- Carries a gantry's lifting ram and two drives along a bridge beam at 1 m/s.
- Datum: the ram's centre line and the bridge's mid-height.
- Behind: four guide blocks, 60 mm high and 97 long, M8 threads on 40 x 40 mm; centres 320 left and 130 right, 80 above and below.
- In front: the ram's box. Its side plates are 16 mm thick, centred 92 mm left and right, from -110 to +315.
- Pinions pass through: 46 mm in diameter at 200 left, height 0; 68 mm at 14 right, 190 up. Their mounts need M8 threads on 114 x 60 and 70 x 140 mm (width x height).
- A cable deck rests at height 115.
- Also screwed in: a push block to set each drive, on two M6 threads 34 mm apart, 69 below the small pinion's centre and 76 right of the large one's; an oiler's M10 axle at 150 right, 2 up; three M12 x 1 switches, at 185 right, 38 down, and at 215 right, 38 and 8 down.
- Load: 200 kg, 95 mm in front; 18 kN on either end edge, 12 below the datum, at an end stop.
- 60 a year.

This part is accelerated on every move, so I make it of 6061-T6: about 9 kg, where steel would weigh 26. It is milled all over to 20 mm thick, so that blocks, box and drives share true faces. At the end stop, 18 kN on about 50 x 20 mm of edge is 18 MPa.

The outline is an upside-down T. Wings from 360 left to 240 right cover the small drive and the blocks, all but 8.5 mm of the left blocks' end caps; a tower 200 mm wide backs the box. The pinion windows are 60 and 78 mm.

Nine M6 screws hold each side plate from behind. Four crowd round the lower rail's height and three round the upper one's, because the ram's tilt passes into the blocks there.

Two 6 mm dowels in the back rest on the lower blocks and carry the plate while it is screwed on. In front, one round hole and one slot locate the left side plate; the right one adjusts on its screws.

The part in CadQuery (millimetres):

```python
"""Carriage plate, drawn lying on its back: x points right and y up as mounted, z from the back face (z = 0) to the front."""

import math
import cadquery as cq

PITCH = {4: 0.7, 5: 0.8, 6: 1, 8: 1.25, 10: 1.5, 12: 1.75, 16: 2}
CORE = {4: 3.3, 5: 4.2, 6: 5, 8: 6.8, 10: 8.5, 12: 10.2, 16: 14}
CLEAR = {4: 4.5, 5: 5.5, 6: 6.6, 8: 9, 10: 11, 12: 13.5, 16: 18}
SINK = {6: (11, 6.5), 8: (15, 9), 10: (18, 11)}  # counterbore: diameter, depth
LEAD_IN = 0.5
PRESS, SLIP = -0.03, 0.03  # a dowel's hole, reamed under size where it holds the pin and over size where it receives it
REAMING, UNDER_REAMER = 0.2, 0.5  # the drill is so much smaller than the reamer, and goes so much deeper


def grid(x, y, about=(0, 0)):
    """The four corners of a rectangle x by y."""
    return [(about[0] + i * x / 2, about[1] + j * y / 2) for i, j in ((-1, -1), (1, -1), (1, 1), (-1, 1))]


def row(pitch, count, about=0):
    return [about + pitch * (k - (count - 1) / 2) for k in range(count)]


RAIL_30 = dict(block=(60, 97, 45), holes=grid(40, 40))  # ISO 12090 size 30, high square block
TOOTH_PITCH = 20 / 3


def pitch_r(teeth):
    return teeth * TOOTH_PITCH / math.tau


Y_RAILS_AT, Y_RACK_AT = (-80, 80), 21  # above the bridge's centre
PLATE_T = 20
GEAR_90 = dict(plate=(110, 136, 12), slots=grid(60, 114), teeth=20, window=60)
GEAR_115 = dict(plate=(124, 166, 15), slots=grid(70, 140), teeth=30, window=78)
PUSH_BLOCK = (16, 50, 16)
PUSH_GAP = 6
PUSH_SCREWS = row(34, 2)


def push_block_at(gear):
    """Behind the pinion's axis, away from the rack."""
    return gear["plate"][0] / 2 + PUSH_GAP + PUSH_BLOCK[0] / 2


FELT_TEETH = 18
OIL_THREAD = 10
WING_LEFT, WING_TOP, BOX_BOTTOM, TOWER_TOP, CARRIAGE_R, TOWER_R = -360, 115, -110, 315, 4, 9
WING_RIGHT, Y_BLOCKS_AT = 240, (-320, 130)  # the right blocks stand close by the box and take the ram's tilt
BOX_W = 200
SIDE_T = 16
Y_PINION, Y_FELT = (-200, Y_RACK_AT - pitch_r(GEAR_90["teeth"])), (150, Y_RACK_AT - pitch_r(FELT_TEETH))
Z_RACK_AT = -18
Z_PINION = (Z_RACK_AT + pitch_r(GEAR_115["teeth"]), 190)
SIDE_AT = (BOX_W - SIDE_T) / 2
BACK_SCREWS = row(16, 4, -78) + row(20, 3, 80) + row(110, 2, 200)  # close together at both rails, where the ram's tilt passes to the blocks
SIDE_DOWELS = (-20, 200)
SIDE_DOWEL_D, SIDE_DOWEL_DEPTH, SIDE_DOWEL_SLOT, EDGE_THREAD = 6, 12, 9, 17
WING_DOWELS = [(x, Y_RAILS_AT[0] + (RAIL_30["block"][0] + SIDE_DOWEL_D) / 2) for x in Y_BLOCKS_AT]  # they rest on the lower blocks
WING_BLOCK_HOLES = [(at + x, rail + y) for at in Y_BLOCKS_AT for rail in Y_RAILS_AT for x, y in RAIL_30["holes"]]
WING_DRIVE_HOLES = [(Y_PINION[0] + v, Y_PINION[1] + u) for u, v in GEAR_90["slots"]]
WING_PUSH_HOLES = [(Y_PINION[0] + v, Y_PINION[1] - push_block_at(GEAR_90)) for v in PUSH_SCREWS]
TOWER_DRIVE_HOLES = [(Z_PINION[0] + u, Z_PINION[1] + v) for u, v in GEAR_115["slots"]]
TOWER_PUSH_HOLES = [(Z_PINION[0] + push_block_at(GEAR_115), Z_PINION[1] + v) for v in PUSH_SCREWS]
TOWER_SIDE_HOLES = [(side * SIDE_AT, z) for side in (-1, 1) for z in BACK_SCREWS]
TOWER_DOWELS = [(-SIDE_AT, z) for z in SIDE_DOWELS]  # the left side is the datum, the right one floats on its screws
DECK_SCREWS = [(x, PLATE_T / 2) for x in (-235, -130, 175, 220)]
SENSOR_D = 12  # fine thread, M12 x 1
Y_SENSORS = [(185, -38), (215, -38), (215, -8)]  # origin, left limit, right limit


def under(points):
    """Places on a face that looks down."""
    return [(x, -y) for x, y in points]


def counterbored(size):
    """Hole diameter, counterbore diameter and depth."""
    return CLEAR[size], *SINK[size]


def reamed(d):
    """Hole diameter, lead-in diameter and angle."""
    return d, d + 2 * LEAD_IN, 90


CARRIAGE_OUTLINE = [(WING_LEFT, BOX_BOTTOM, CARRIAGE_R), (WING_RIGHT, BOX_BOTTOM, CARRIAGE_R), (WING_RIGHT, WING_TOP, CARRIAGE_R),
                    (BOX_W / 2, WING_TOP, TOWER_R), (BOX_W / 2, TOWER_TOP, 0), (-BOX_W / 2, TOWER_TOP, 0),
                    (-BOX_W / 2, WING_TOP, TOWER_R), (WING_LEFT, WING_TOP, CARRIAGE_R)]  # x, y, corner radius

plate = cq.Workplane("XY").polyline([(x, y) for x, y, _ in CARRIAGE_OUTLINE]).close().extrude(PLATE_T)
for x, y, r in CARRIAGE_OUTLINE:
    if r:
        plate = plate.edges(cq.selectors.NearestToPointSelector((x, y, PLATE_T / 2))).fillet(r)

# back face
plate = (
    plate.faces("<Z").workplane(origin=(0, 0, 0))
    .pushPoints(under(TOWER_SIDE_HOLES)).cboreHole(*counterbored(6))
    .pushPoints(under([Z_PINION])).cskHole(*reamed(GEAR_115["window"]))
    # blind: the dowel is pressed down onto the step that the reamer leaves
    .pushPoints(under(WING_DOWELS)).cskHole(*reamed(SIDE_DOWEL_D + PRESS), depth=SIDE_DOWEL_DEPTH)
    .pushPoints(under(WING_DOWELS)).hole(SIDE_DOWEL_D - REAMING, SIDE_DOWEL_DEPTH + UNDER_REAMER)
)

# front face
plate = (
    plate.faces(">Z").workplane(origin=(0, 0, 0))
    .pushPoints(WING_BLOCK_HOLES).cboreHole(*counterbored(8))
    .pushPoints([Y_PINION]).cskHole(*reamed(GEAR_90["window"]))
    .pushPoints(TOWER_DOWELS[:1]).cskHole(*reamed(SIDE_DOWEL_D + SLIP))
    # the second dowel only clocks the plate
    .pushPoints(TOWER_DOWELS[1:]).slot2D(SIDE_DOWEL_SLOT, SIDE_DOWEL_D + SLIP, 90).cutBlind(-SIDE_DOWEL_DEPTH)
)
for size, holes in ((8, WING_DRIVE_HOLES + TOWER_DRIVE_HOLES), (6, WING_PUSH_HOLES + TOWER_PUSH_HOLES), (SENSOR_D, Y_SENSORS), (OIL_THREAD, [Y_FELT])):
    plate = plate.faces(">Z").workplane(origin=(0, 0, 0)).pushPoints(holes).hole(size)

# top edge of the wings: threads with their core holes
deck = cq.Workplane(cq.Plane(origin=(0, WING_TOP, PLATE_T), xDir=(1, 0, 0), normal=(0, 1, 0)))
plate = (
    plate.copyWorkplane(deck)
    .pushPoints(DECK_SCREWS).hole(6, EDGE_THREAD)
    .pushPoints(DECK_SCREWS).hole(CORE[6], EDGE_THREAD + 3 * PITCH[6])
)

result = plate
```
